A gear motor hangs upright below a robot's frame plate and drives the lift belt. It needs a holder. Datum: the motor's axis, at its mounting face.

- Motor: 42 mm diameter, 131 long below the face, 0.7 kg. Centring boss 25 across and 2.5 high; four M4 threads on a 35 mm circle, at 45°.
- Frame plate: underside 28 above the face, with M4 nuts at 14 to either side and 39 fore and aft.
- Pulley on the shaft: 42 across its flanges, from 3 to 23 above the face.
- Belt: wraps the pulley's rear and leaves to the left and right, slanting forward. It transmits up to 94 N.
- The belt is tensioned by moving the motor fore and aft, at least 2 mm each way.
- One a robot, 2,000 a year.

The pulley has to run between motor face and frame plate, with the belt leaving on both sides. A hat section open to left and right does this in one piece: the motor bolts under its floor, and its two flanges screw to the frame.

I laser-cut it from 1.9 mm steel DC01, bend it and zinc-plate it. It is 44 mm wide. The walls stand 26 mm fore and aft of the axis, 5 mm clear of the pulley's flanges, and the belt passes neither of them. The belt's pull bends both walls across their thickness: about 100 N shared by two walls 26 mm high gives 50 N x 13 mm / 26 mm³ = 25 MPa, which is little for steel.

A 25.2 mm hole centres the motor on its boss, with four 4.5 mm holes round it. The flange holes are slots 4.5 x 9 mm, so M4 screws allow 2.5 mm of movement each way.

CAD program (build123d, mm):

```python
"""Motor bracket."""

import math
from build123d import *

SIDES = (1, -1)  # right, left


def paired(*points):
    """Each point and its twin on the left."""
    return [(side * x, *rest) for x, *rest in points for side in SIDES]


def polar(radius, angle):
    return radius * math.cos(math.radians(angle)), radius * math.sin(math.radians(angle))


MEDIUM = 1.9
PLATE = 3.04
CLEAR = {2.9: 3.3, 3: 3.4, 3.5: 4.1, 4: 4.5, 5: 5.5, 6: 6.6}
LIDAR_Z = 277
TOP_PLATE_Z = LIDAR_Z - PLATE
LIFT_MOTOR_Z, LIFT_MOTOR_BOLTS, MOTOR_BRACKET_BOLTS = 246, [polar(17.5, a) for a in (45, 135, 225, 315)], paired((14, -39), (14, 39))


def patch(plane, centres, width, height=None, radius=0):
    """Circles, or rectangles with round corners, on a plane."""
    with BuildSketch(plane) as sketch:
        with Locations(*centres):
            if height is None:
                Circle(width / 2)
            elif radius >= min(width, height) / 2:
                SlotOverall(max(width, height), min(width, height), rotation=90 * (height > width))
            elif radius:
                RectangleRounded(width, height, radius)
            else:
                Rectangle(width, height)
    return sketch.sketch


def symmetric(points):
    """The right half of an outline, closed by its mirror image."""
    return points + [(-x, y) for x, y in reversed(points)]


def strip(plane, points, t, radius=None):
    """The section of a strip t thick about the line through points; radius is inside the bends, one thickness if left out."""
    line, radius = [Vector(*p) for p in points], radius or t
    ways = [(b - a).normalized() for a, b in zip(line, line[1:])]
    left, right, bends = [], [], []
    for point, before, after in zip(line, ways[:1] + ways, ways + ways[-1:]):
        mitre = Vector(0, 0, 1).cross(before + after) * (t / 2 / (1 + before.dot(after)))
        left.append(point + mitre)
        right.append(point - mitre)
        if abs(turn := before.cross(after).Z) > 1e-6:
            bends += [(left[-1], radius + t * (turn < 0)), (right[-1], radius + t * (turn > 0))]
    with BuildSketch(plane) as sketch:
        Polygon(*right, *reversed(left), align=None)
        for corner, r in bends:
            fillet(sketch.vertices().sort_by_distance(corner)[0], r)
    return sketch.sketch


def pierce(sketch, reach=600):
    """Cuts the sketch through the piece that is being built, reach to each side."""
    extrude(sketch, amount=reach, both=True, mode=Mode.SUBTRACT)


def holes(centres, d, plane=Plane.XY):
    pierce(patch(plane, centres, d))


def windows(centres, width, height, radius=12, plane=Plane.XY):
    pierce(patch(plane, centres, width, height, radius))


low, high = MEDIUM / 2, TOP_PLATE_Z - LIFT_MOTOR_Z - MEDIUM / 2
with BuildPart() as bracket:
    extrude(strip(Plane.YZ, symmetric([(48, high), (27, high), (27, low)]), MEDIUM), amount=22, both=True)
    holes([(0, 0)], 25.2)
    holes(LIFT_MOTOR_BOLTS, CLEAR[4])
    windows(MOTOR_BRACKET_BOLTS, CLEAR[4], 9, 3)  # slots to tension the belt

result = bracket.part
```
